Twelve motor coils have to be joined in star, four in series for each phase, in the narrow space behind a servo motor's stator.

The board lies flat under the coil ends; the motor's axis is the centre, and angles run anticlockwise seen from the coils' side.
- Coil leads: 0.9 mm wire, 3 mm long, two for each coil. They stand 34.75 mm out along the coil's middle line and 3.7 mm to either side of it, with a coil every 30° from 0.
- Phase header: three 1.1 mm pins, 6 mm apart, in a row square to the radius, 38.8 mm out at 285°.
- Sensor socket: a 3.9 mm stem, 38.8 mm out at 75°.

During assembly a rotor 57 mm across passes through the middle. The earthed housing around it has a 92 mm bore at its narrowest. Current is 2 A continuous and 6 A peak, with voltage peaks of 1,100 V. Keep the sensor circuit separate. 400 a year.

The rotor and the housing leave a ring, so the board is one: 59 mm inside, which lets the rotor pass with 1 mm all round, and 86 mm outside, 3 mm from earthed metal.

An etched FR4 board replaces hand-made joints between 24 coil ends. It is 2 mm thick, so the 3 mm leads stand 1 mm through for soldering. Their holes are 1.1 mm, which lets all 24 wires find their places together. The header's pins get 1.4 mm holes.

At 1,100 V the spacing matters more than the current. The tracks, which aren't drawn, are to run on inner layers; only the pads reach the surface, and nets must stay 1.9 mm apart.

The sensor socket has a plain 4 mm hole without copper. Its leads pass through the board and never join it, which keeps the sensor circuit apart from the phases.

The model, in OpenSCAD:

```openscad
// Connection board. The coil ends lie on its upper face, z = 2; the phase header and the sensor socket hang under z = 0.

$fn = 192;

TEETH = 12;
COIL_FROM = 31.5;
COIL_TO = 38;
COIL_LEAD_Y = 3.7;
COIL_LEAD_R = (COIL_FROM + COIL_TO) / 2;
BOARD_D = 86;
BOARD_BORE = 59;
BOARD_T = 2;
BOARD_COIL_HOLE = 1.1;
BOARD_PIN_HOLE = 1.4;
BOARD_SENSOR_HOLE = 4;
HEADER_R = 38.8;
PHASE_ANGLE = 285;
PHASE_PITCH = 6;
SENSOR_ANGLE = 75;

PHASE_PINS = [-PHASE_PITCH, 0, PHASE_PITCH];

module coil_holes() {
    for (k = [0 : TEETH - 1], side = [-1, 1])
        rotate(k * 360 / TEETH)
            translate([COIL_LEAD_R, side * COIL_LEAD_Y])
                circle(d = BOARD_COIL_HOLE);
}

module phase_holes() {
    rotate(PHASE_ANGLE)
        for (y = PHASE_PINS)
            translate([HEADER_R, y])
                circle(d = BOARD_PIN_HOLE);
}

module sensor_hole() {
    rotate(SENSOR_ANGLE)
        translate([HEADER_R, 0])
            circle(d = BOARD_SENSOR_HOLE);
}

module board() {
    linear_extrude(height = BOARD_T)
        difference() {
            circle(d = BOARD_D);
            circle(d = BOARD_BORE);
            coil_holes();
            phase_holes();
            sensor_hole();
        }
}

board();
```
